Above the frame of an indoor 12 kV breaker truck, the cabinet's opening has to be shut off from the operator by an earthed wall, 3,000 a year. Take as datum the middle of the frame's flat roof, in the plane of the two side wings' rear faces. The wings take M6 screws 308 mm to each side, 19 and 133 up; the roof has M6 threads 13 in front of the plane, 210 to each side. A holder for the control plug is screwed to the front by one M6, 92 to the right and 59 up, and puts 0.48 kg on it 26 in front. A hose elbow with a flange of 40 stands on the roof 30 in front and 150 to the right. The wall must close at least 635 of width up to 150 above the roof, within the 650 over the wheels.

A wall 640 wide that is held at its foot and its two ends can be thin if its free edge is stiff. I use 2 mm DC01, laser-cut and folded twice, since 3,000 a year do not call for a press tool. The top edge is folded back into a lip 32 deep, which stiffens it over the full width. The foot is folded forward, because the roof's threads lie 13 in front of the wall. It is 544 long and 24 deep, and would run into the hose elbow's flange, so a cut of 24 radius leaves 4 of air round it. The parked plug loads the wall with only 4.7 N x 26 mm = 0.12 N m, which needs no rib. All screw holes are 6.6 for M6. The shield is powder coated with bare seats under its screws, which earth it.

CAD program (build123d, mm):

```python
"""Top shield. Its front face lies on x = 0, with +x to the rear and the operator's right at -y; the top of the frame's roof lies on z = 491, not on z = 0.
SHIELD_LIP_X, SHIELD_FEET and HOSE_AT count x from 44 (WING_X) in front of that face."""

from math import acos, sin, tan
from build123d import *

X, Y, Z = Vector(1, 0, 0), Vector(0, 1, 0), Vector(0, 0, 1)
SIDES = (-1, 1)
CLEAR = {3: 3.4, 4: 4.5, 5: 5.5, 6: 6.6, 8: 9, 10: 11, 12: 13, 16: 17}
ROOF_Z = 491
SKIN = 2
WING_X = 44
SHIELD_Y, SHIELD_ZS, SHIELD_LIP_X, SHIELD_FOOT_Y = 320, (497, 644), 76, 272
SHIELD_BOLTS = [(s * 308, z) for s in SIDES for z in (510, 624)]
SHIELD_FEET, HOLDER_BOLT = [(31, s * 210) for s in SIDES], (-92, 550)
HOSE_AT = (14, -150)


def outline(*corners):
    """A closed outline through corners (u, v), or (u, v, radius) where one is rounded."""
    points, runs = [Vector(*c[:2]) for c in corners], []
    for k, c in enumerate(corners):
        p = points[k]
        if len(c) < 3:
            runs.append((p,))
            continue
        back, on = (points[k - 1] - p).normalized(), (points[(k + 1) % len(points)] - p).normalized()
        half = acos(back.dot(on)) / 2
        leg, rise = c[2] / tan(half), c[2] / sin(half) - c[2]
        runs.append((p + back * leg, p + (back + on).normalized() * rise, p + on * leg))
    if sum(a.cross(b).Z for a, b in zip(points, points[1:] + points[:1])) < 0:
        runs = [run[::-1] for run in runs[::-1]]
    with BuildSketch() as sketch:
        with BuildLine():
            for run, following in zip(runs, runs[1:] + runs[:1]):
                if len(run) == 3:
                    ThreePointArc(*run)
                if (following[0] - run[-1]).length > 1e-6:
                    Line(run[-1], following[0])
        make_face()
    return sketch.sketch


def folded(t, *path, radius=None):
    """The section of sheet t thick whose middle runs along path; the inside radius is t unless given."""
    points, middle = [Vector(*p) for p in path], (radius or t) + t / 2
    normals = [Z.cross(b - a).normalized() for a, b in zip(points, points[1:])]
    faces = []
    for s in SIDES:
        face = [tuple(points[0] + normals[0] * (s * t / 2))[:2]]
        for p, a, b in zip(points[1:], normals, normals[1:]):
            mitre = p + (a + b) * (s * t / 2 / (1 + a.dot(b)))
            face.append((mitre.X, mitre.Y, middle - t / 2 if s * a.cross(b).Z > 0 else middle + t / 2))
        faces.append([*face, tuple(points[-1] + normals[-1] * (s * t / 2))[:2]])
    return outline(*faces[0], *faces[1][::-1])


def facing(x, y, z, way):
    """A place whose z axis points along way."""
    return Location(Plane((x, y, z), x_dir=Y if abs(way.Y) < 0.5 else X, z_dir=way))


m = SKIN / 2
with BuildPart() as shield:
    extrude(Plane.XZ * folded(SKIN, (m, SHIELD_ZS[0]), (m, SHIELD_ZS[1] - m), (SHIELD_LIP_X - WING_X, SHIELD_ZS[1] - m)), SHIELD_Y, both=True)
    chamfer(shield.edges().filter_by(Axis.Z).group_by(Axis.X)[-1], 6)
    extrude(Plane.XZ * folded(SKIN, (-22, ROOF_Z + m), (m, ROOF_Z + m), (m, SHIELD_ZS[0])), SHIELD_FOOT_Y, both=True)
    with Locations(*[facing(0, y, z, X) for y, z in (*SHIELD_BOLTS, HOLDER_BOLT)], *[Pos(x - WING_X, y, ROOF_Z) for x, y in SHIELD_FEET]):
        Hole(CLEAR[6] / 2, SKIN)
    with Locations((HOSE_AT[0] - WING_X, HOSE_AT[1], ROOF_Z)):
        Hole(24, SKIN)

result = shield.part
```
